Design the rod that carries the elbow drive up a small robot arm, from a crank at the shoulder to the forearm's tail. The pivots are 140 mm apart and parallel. 300 a year.

The crank lies on one side of the rod and the tail on the other; the faces of their pivot bosses are 5 mm apart. At each end an M4 screw clamps the inner ring of an F624 bearing (4 x 13 x 5, flange 15 x 1) against the boss, and the rod swings on the outer ring. It must not work its way off either bearing sideways.

The crank radius is 39 mm, its torque 1.3 N m at most, in both directions, and the angle between crank and rod runs from 38 to 143 degrees.

The force is greatest at 143 degrees: 1.3 N m / (39 mm × sin 143°) = 55 N, pull or push. A straight bar carries that without bending.

The bosses allow 5 mm of thickness. The bar is 9 mm wide, bevelled to 4 mm on top, which leaves 38.8 mm² and 1.4 MPa. In compression it would buckle across its thickness at about 90 N, taking 2500 MPa for printed PLA and hinged ends.

PLA printed flat puts the strands along the pull. The eyes are octagons 20.5 mm across, with reamed 12.97 mm seats.

The bearing flanges face opposite ways: each lies on the side away from its own boss, sunk 1 mm. Each eye is thus trapped between flange and link, and the press fit only takes out play. The price is one recess on the underside, printed on support and then faced.

The part in build123d (millimetres):

```python
"""Push rod."""

from math import atan2, cos, degrees, pi, radians, sin
from build123d import *

link = 140  # upper arm, forearm and all three rods, pivot to pivot
seat_d, flange_seat_d, lead_in = 12.97, 15.5, 0.4  # reamed seat of the 13 mm bearings; the press only takes out play, their flanges hold each link
bearing_w = 5
flange_t = 1
rod_t = bearing_w
rod_eye = 20.5
eye_bevel = 0.8
push_w = 9
rod_bevel = 2.5
NZ = (0, 0, -1)


def polar(r, angle):
    return r * cos(radians(angle)), r * sin(radians(angle))


def octagon(across, x=0, y=0, turn=0):
    """Corners of an octagon, counter-clockwise from the one just past +x."""
    corners = (polar(across / 2 / cos(pi / 8), turn + 22.5 + 45 * k) for k in range(8))
    return [(x + u, y + v) for u, v in corners]


def outline(corners, plane=Plane.XY):
    """A sketch of one polygon."""
    area = sum(a[0] * b[1] - b[0] * a[1] for a, b in zip(corners, [*corners[1:], corners[0]]))
    with BuildSketch(plane) as sketch:
        Polygon(*(corners if area > 0 else corners[::-1]), align=None)
    return sketch.sketch


def turned(corners):
    """A solid of revolution about z, from its (r, z) corners."""
    with BuildPart() as part:
        revolve(outline(corners, Plane.XZ), Axis.Z)
    return part.part


def bore(d, z0, z1, low=lead_in, high=lead_in):
    """The room of a bore along z, with a lead-in at each end."""
    corners = [(0, z0), (d / 2 + low, z0), (d / 2, z0 + low), (d / 2, z1 - high), (d / 2 + high, z1), (0, z1)]
    return turned(list(dict.fromkeys(corners)))


def rod(width, *knee, first_flange_under=False):
    """A bevelled bar through the knee, if it has one, with an octagonal bearing eye at each end.

    Each eye lies between its bearing's flange and the link that it is screwed to.
    """
    line = [(0, 0), *knee, (link, 0)]
    ways = [atan2(b[1] - a[1], b[0] - a[0]) for a, b in zip(line, line[1:])]
    mitres = [((a + b) / 2, 1 / cos((a - b) / 2)) for a, b in zip([ways[0], *ways], [*ways, ways[-1]])]

    def bar(half, z):
        left, right = ([(x - s * half * k * sin(a), y + s * half * k * cos(a)) for (x, y), (a, k) in zip(line, mitres)] for s in (1, -1))
        return outline(left + right[::-1], Plane.XY.offset(z))

    with BuildPart() as part:
        loft([bar(width / 2, 0), bar(width / 2, rod_t - rod_bevel), bar(width / 2 - rod_bevel, rod_t)], ruled=True)
        for x, angle in ((0, ways[0]), (link, ways[-1])):
            levels = ((rod_eye, 0), (rod_eye, rod_t - eye_bevel), (rod_eye - 2 * eye_bevel, rod_t))
            loft([outline(octagon(across, x, 0, degrees(angle)), Plane.XY.offset(z)) for across, z in levels], ruled=True)
        with Locations(Plane((0, 0, 0), z_dir=NZ) if first_flange_under else Plane.XY.offset(rod_t), (link, 0, rod_t)):
            add(bore(seat_d, -rod_t, -flange_t, low=0), mode=Mode.SUBTRACT)
            Hole(flange_seat_d / 2, flange_t)
    return part.part


result = rod(push_w, first_flange_under=True)
```
